Every box of sterile pipette tips has to carry its lot number, expiry date and barcode after the outer bag is gone. Please design the blank they are printed on. The printed field is 58 x 26 mm.

It goes on the flat PP roof of the lid. Measured from the roof's centre, you may use x -61 to +20 and y +6 to +41; the moulding's gate mark is at the centre, and the rest stays clear so that users can count tips. It is applied by hand, and we have no gluing station.

It gets wiped with 70% ethanol and autoclaved at 121 °C for 15 minutes. We use 300,000 a year.

A 3 mm margin round the printed field gives 64 x 32 mm, which fits the free part of the roof and tolerates a blank placed slightly off by hand. White self-adhesive PP film, 0.1 mm thick, needs no glue and expands with heat as the PP roof does; paper would soak up the ethanol. The corners have a 1.5 mm radius, because wiping lifts a sharp corner first. The outline is die-cut from the web down to the liner, so the blanks stay on the roll for printing and peel off one by one. The adhesive's hold after an autoclave cycle is still to be tested.

The model, in OpenSCAD:

```openscad
// Label.

$fn = 96;

LABEL_L = 64;
LABEL_W = 32;
LABEL_T = 0.1;
LABEL_R = 1.5;

module rounded_rectangle(l, w, r) {
    offset(r = r)
        square([l - 2 * r, w - 2 * r], center = true);
}

linear_extrude(height = LABEL_T)
    rounded_rectangle(LABEL_L, LABEL_W, LABEL_R);
```
